This block joins a robot's drive module to the frame's cross shaft and lets the module pitch 4 and roll 6 degrees each way. The two axes cross at the datum. On the pitch axis it takes two flanged bushes, 50 mm outside, with 23 mm of body and a 58 mm flange, on a 45 mm journal. On the roll axis it holds two 20 mm trunnions, 20 mm deep, which turn in walls 110 mm apart; a 1.5 mm bush flange lies on each wall. Two 10 mm pegs, parallel to the pitch axis and 38 mm from it along the roll axis, are set 12 mm deep in one side. A tray that rolls with the module lies 39 mm below the datum. Steering twists the joint with 450 N m. A fall pushes 3.6 kN along the roll axis, and twists the joint with up to 1420 N m, when one splayed wire takes 6 kN and pulls the module sideways with 4.3. The bushes bear 80 MPa. It works in salt spray; 200 a year.

Two crossing axes with bores from four sides suit a milled block, here of anodised 6061-T6. The body is a 64 mm round, which leaves 7 mm round the pitch bushes. An arm 32 mm high runs through it along the roll axis, with 6 mm over and under each trunnion.

The arm is 106.8 mm long, so 0.1 mm is free at each bush flange, and a fall's thrust goes straight into a wall.

A width of 56 mm puts the middles of the pitch bushes 33 mm apart. The 450 N m then load each with 13.6 kN, or 13 MPa, and a fall's 1420 N m with 43 kN, or 42 MPa, of the 80 that they bear. The fall's twist also puts 11.8 kN on each trunnion, in the middle of its wall, 60 mm from the datum, and the side pull adds 2.2 to one of them. These 14 kN press the mouth of that trunnion's seat with about 210 MPa; 6061-T6 yields at 240. Rolled 6 degrees, the body's lower edge comes 34.8 mm below the datum and clears the tray by 4.

The pegs stand over the trunnions' seats. Their holes are 13 mm deep, which leaves 2 mm of metal under the drill's point. Fillets of 12 mm blend arm and body.

The part in build123d (millimetres):

```python
"""Gimbal. The origin is the datum; x is the roll axis, z the pitch axis, and y stands upright."""

from build123d import *

SLIP = 0.03
WALL_T = 10
REAR_WALL_Y = 10
FRONT_WALL_Y = 130
JOURNAL_D = 45
PITCH_BUSH, ROLL_BUSH = (JOURNAL_D, 50, 25, 58, 2), (20, 23, 11.5, 30, 1.5)  # bore, outside, length, flange, its thickness
GIMBAL_W, GIMBAL_R, GIMBAL_ARM = 56, 32, 32
GIMBAL_L = FRONT_WALL_Y - REAR_WALL_Y - WALL_T - 2 * ROLL_BUSH[4] - 0.2
TRUNNION_DEPTH = 20
STOP_ARM = 38
PEG = (10, 28)
PEG_DEPTH = 12
PEGS = [(side * STOP_ARM, 0) for side in (-1, 1)]
RIGHT = Vector(1, 0, 0)
UP = Vector(0, 0, 1)


def at(point, z=UP, x=None):
    return Plane(origin=point, x_dir=x, z_dir=z).location


def level(points, height, z=UP):
    return [at((x, y, height), z) for x, y in points]


def turned(outside, inside=None):
    """The half section between two contours, to be revolved about z."""
    with BuildSketch(Plane.XZ) as section:
        Polygon(*outside, *(inside[::-1] if inside else [(0, outside[-1][1]), (0, outside[0][1])]), align=None)
    return section.sketch


class Drilled(BasePartObject):
    """A blind hole that ends in the drill's point."""

    def __init__(self, d, depth):
        super().__init__(Solid.revolve(turned([(0, -depth - 0.3 * d), (d / 2, -depth), (d / 2, 0)], [(0, 0)]).face(), 360, Axis.Z), mode=Mode.SUBTRACT)


GIMBAL_ENDS = [at(RIGHT * side * GIMBAL_L / 2, RIGHT * side) for side in (-1, 1)]


def gimbal_flat():
    with BuildSketch() as flat:
        Circle(GIMBAL_R)
        Rectangle(GIMBAL_L, GIMBAL_ARM)
        fillet([v for v in flat.vertices() if 0 < abs(v.X) < GIMBAL_R], 12)
    return flat.sketch


with BuildPart() as gimbal:
    extrude(gimbal_flat(), GIMBAL_W / 2, both=True)
    Hole(PITCH_BUSH[1] / 2)
    with Locations(*GIMBAL_ENDS):
        Drilled(ROLL_BUSH[0], TRUNNION_DEPTH + 0.5)
    with Locations(*level(PEGS, GIMBAL_W / 2)):
        Drilled(PEG[0] + SLIP, PEG_DEPTH + 1)

result = gimbal.part
```
